Frame of an air conditioner hung on a 1.5 mm steel cabinet wall, 2,000 a year. It carries all 55 kg and forms the back and sides of a damp, airtight duct 120 mm deep. Positions are x/z in mm from the wall face's bottom centre.
- Wall: M8 bolts, ±209 at 56 to 1056 by 200; ±85 at 56, 754, 1056.
- Inside fan: opening 340 × 234 about z 905; screws ±178 at 815, 995.
- Outlet: opening 336 wide, z 425–718; screws ±178 at 459, 721.
- Evaporator: −199.5 and 179.5 at 428, 752.
- Pan: rear ±170/345, front ±217/382.
- Partition, in front: ±219 at 420 to 1020 by 200.
- Cover, 457.6 inside: M5, 16 deep, z 67.5 to 1012.5 by 315.
- Base floor z 22, running forward; roof z 1077.
- Electrical box: −183/284, −183/96, −83/94, −29/194; earths −155/135, −113/272; probe −184.5/905; M16 gland −155/105.
- Front clips: −215/345, 219/344.

The frame has to hang the unit, seal to a thin wall and enclose the duct. One galvanised sheet of 1.52 mm does all three. It is laser-cut, then bent four times to a lipped channel 455.6 mm wide, 120 deep and 1,077 high. Being one piece, it has no seam along the duct's rear corners.

- An M8 thread cut in 1.52 mm would have 1.52 / 1.25 = 1.2 turns. The eighteen wall holes are therefore 11 mm, for rivet nuts with closed ends, which also keep the duct tight.
- The front lips are 18 mm wide. That puts the partition's screws about 9 mm from either edge.
- Below z 25 the lips are cut away, so the base can run forward under them with 3 mm to spare.
- The channel is 2 mm narrower than the cover's inside. This leaves 1 mm on each side for the heads of the cover's rivet nuts.

CAD program (build123d, mm):

```python
"""Chassis. A lipped channel: the back that bolts to the cabinet, and the duct's two sides."""

from build123d import *

SHEET = 1.21
HEAVY = 1.52
BEND_R = 1.5
WIDE_HOLE, PILOT = 5, 3.2  # clearance across bends, and pilot, for ST4.2 screws
WIDTH = 460
HEIGHT = 1080
HALF = WIDTH / 2
COVER_SCREW_DEPTH = 16
COVER_SCREW_PITCH = 315
COVER_SCREWS = [(-COVER_SCREW_DEPTH, HEIGHT / 2 + (k - 1.5) * COVER_SCREW_PITCH) for k in range(4)]
NUT_M5 = dict(d=5, hole=7, head=10, head_t=1, length=12, thread=5.5)  # blind rivet nuts
NUT_M8 = dict(d=8, hole=11, head=16, head_t=1.5, length=22.5, thread=14, closed=True)
CHASSIS_HALF = HALF - SHEET - NUT_M5["head_t"]
CHASSIS_H, DUCT_DEPTH, LIP = 1077, 120, 18
LIP_SCREW_X = 219
BASE_Z = 22
MOUNT_X, MOUNT_BAR_X, MOUNT_Z, MOUNT_PITCH, MOUNT_ROWS = 209, 85, 56, 200, 6
MOUNT_ZS = [MOUNT_Z + k * MOUNT_PITCH for k in range(MOUNT_ROWS)]
GASKET_BAR_Z = 754
GASKET_BAR_ZS = (MOUNT_ZS[0], GASKET_BAR_Z, MOUNT_ZS[-1])
MOUNT_NUTS = [(s * MOUNT_X, z) for s in (1, -1) for z in MOUNT_ZS] + [(s * MOUNT_BAR_X, z) for z in GASKET_BAR_ZS for s in (1, -1)]
PAN_SCREW_Z = 382
PAN_FRONT_SCREW_X = 217
PAN_BACK_SCREW_X = 170
PAN_BACK_SCREW_Z, PAN_SLOT_L = 345, 7  # the long rear lugs give 1 either way in depth, the slots in the chassis' lips 1.4 across
OUTLET_W = 336
OUTLET_Z = 425
OUTLET_TOP = 718
OUTLET_SCREW_ZS = (-131, 131)
FAN_WINDOW_W = 340
FAN_WINDOW_H = 234
FAN_PLATE_SCREW_X, FAN_PLATE_SCREW_ZS = 178, (-90, 90)
PROBE_AT = (-195, 905)
PROBE_D = 5
PARTITION_SCREW_ZS = (420, 620, 820, 1020)
INSIDE_FAN = dict(d=220, high=71, eye=159, blades=11, z=905, amps=0.4, half=145)
FIN_PITCH = 2
FINS = 88
PACK_L = FINS * FIN_PITCH
COIL_HALF = PACK_L + 0.5
EAR_Z = 162
EVAPORATOR = dict(at=Vector(-10, -HEAVY, 590), rows=2, first=37, web=84, foot=22, ear=13, closed=(1,), casing=(-20, -60))
STAY_HOLE_Z = 11
RETURN_STAY_Z = 355
BOX_X = -107
BOX_Z = 192
BOX_STUDS = [(-76, 92), (-76, -96), (24, -98), (78, 2)]
CORD_AT, EARTH_AT, FAN_EARTH_AT = (-48, -87), (-48, -57), (-6, 80)
EARTH_LUGS = {EARTH_AT: 3, FAN_EARTH_AT: 2}
GLAND_HOLE = 16.2
CLIP_REACH = 8
LIP_CLIP = (-215, 345)
CUT = Mode.SUBTRACT


def front(depth):
    """The upright plane so far before the mounting face: x right, y up, z forward."""
    return Plane.XZ.offset(depth)


def folded(plane, points, t, radius=BEND_R):
    """Section of a bent sheet. The points run along one face, with the metal on their left."""
    points = [Vector(p) for p in points]
    ways = [(b - a).normalized() for a, b in zip(points, points[1:])]
    lefts = [Vector(-w.Y, w.X) for w in ways]
    with BuildSketch(plane) as section:
        with BuildLine():
            for face in (0, t):
                here = points[0] + lefts[0] * face
                for corner, a, b in zip(points[1:], lefts, lefts[1:]):
                    to_centre = radius + t if a.cross(b).Z > 0 else -radius
                    centre, r = corner + (a + b) * (to_centre / (1 + a.dot(b))), face - to_centre
                    Line(here, centre + a * r)
                    here = centre + b * r
                    ThreePointArc(centre + a * r, centre + (a + b).normalized() * r, here)
                Line(here, points[-1] + lefts[-1] * face)
            for k in (0, -1):
                Line(points[k], points[k] + lefts[k] * t)
        make_face()
    return section.sketch


def circles(plane, points, d):
    with BuildSketch(plane) as sketch:
        with Locations(*points):
            Circle(d / 2)
    return sketch.sketch


def oblongs(plane, points, w, h, r=0):
    with BuildSketch(plane) as sketch:
        with Locations(*points):
            RectangleRounded(w, h, r) if r else Rectangle(w, h)
    return sketch.sketch


def shifted(points, x, y):
    return [(u + x, v + y) for u, v in points]


def both_sides(x, zs):
    return [(s * x, z) for s in (-1, 1) for z in zs]


def ears(coil):
    return shifted(both_sides(COIL_HALF + coil["ear"], (-EAR_Z, EAR_Z)), coil["at"].X, coil["at"].Z)


PROBE_STUD = (PROBE_AT[0] + PROBE_D / 2 + CLIP_REACH, PROBE_AT[1])
FAN_PLATE_HOLES = both_sides(FAN_PLATE_SCREW_X, FAN_PLATE_SCREW_ZS)
FAN_PLATE_SCREWS = shifted(FAN_PLATE_HOLES, 0, INSIDE_FAN["z"])
CHASSIS_STUDS = [*ears(EVAPORATOR), *shifted(BOX_STUDS, BOX_X, BOX_Z), PROBE_STUD]
CORD_HOLE, *EARTH_STUDS = shifted([CORD_AT, *EARTH_LUGS], BOX_X, BOX_Z)
OUTLET_SCREWS = shifted(both_sides(FAN_PLATE_SCREW_X, OUTLET_SCREW_ZS), 0, EVAPORATOR["at"].Z)
PAN_FRONT_SCREWS, PAN_BACK_SCREWS = both_sides(PAN_FRONT_SCREW_X, [PAN_SCREW_Z]), both_sides(PAN_BACK_SCREW_X, [PAN_BACK_SCREW_Z])
RETURN_STAY_SCREW = (LIP_SCREW_X, RETURN_STAY_Z - STAY_HOLE_Z)

x, lip = CHASSIS_HALF, CHASSIS_HALF - LIP
with BuildPart() as chassis:
    extrude(folded(Plane.XY, [(lip, -DUCT_DEPTH), (x, -DUCT_DEPTH), (x, 0), (-x, 0), (-x, -DUCT_DEPTH), (-lip, -DUCT_DEPTH)], HEAVY), CHASSIS_H)
    extrude(oblongs(front(DUCT_DEPTH), [(0, 0)], WIDTH, 2 * (BASE_Z + 3)), -3 * HEAVY, mode=CUT)  # the base passes under the lips
    extrude(circles(Plane.YZ, COVER_SCREWS, NUT_M5["hole"]), HALF, both=True, mode=CUT)
    extrude(circles(front(DUCT_DEPTH), both_sides(LIP_SCREW_X, PARTITION_SCREW_ZS) + [LIP_CLIP, RETURN_STAY_SCREW], PILOT), -HEAVY, mode=CUT)
    with BuildSketch(front(DUCT_DEPTH)):
        with Locations(*PAN_FRONT_SCREWS):
            SlotOverall(PAN_SLOT_L, WIDE_HOLE)
    extrude(amount=-HEAVY, mode=CUT)
    for points, d in ((MOUNT_NUTS, NUT_M8["hole"]), (CHASSIS_STUDS + EARTH_STUDS, 4), (FAN_PLATE_SCREWS + OUTLET_SCREWS, PILOT), (PAN_BACK_SCREWS, WIDE_HOLE), ([CORD_HOLE], GLAND_HOLE)):
        extrude(circles(front(0), points, d), HEAVY, mode=CUT)
    extrude(oblongs(front(0), [(0, INSIDE_FAN["z"])], FAN_WINDOW_W, FAN_WINDOW_H), HEAVY, mode=CUT)
    extrude(oblongs(front(0), [(0, (OUTLET_Z + OUTLET_TOP) / 2)], OUTLET_W, OUTLET_TOP - OUTLET_Z), HEAVY, mode=CUT)

result = chassis.part
```
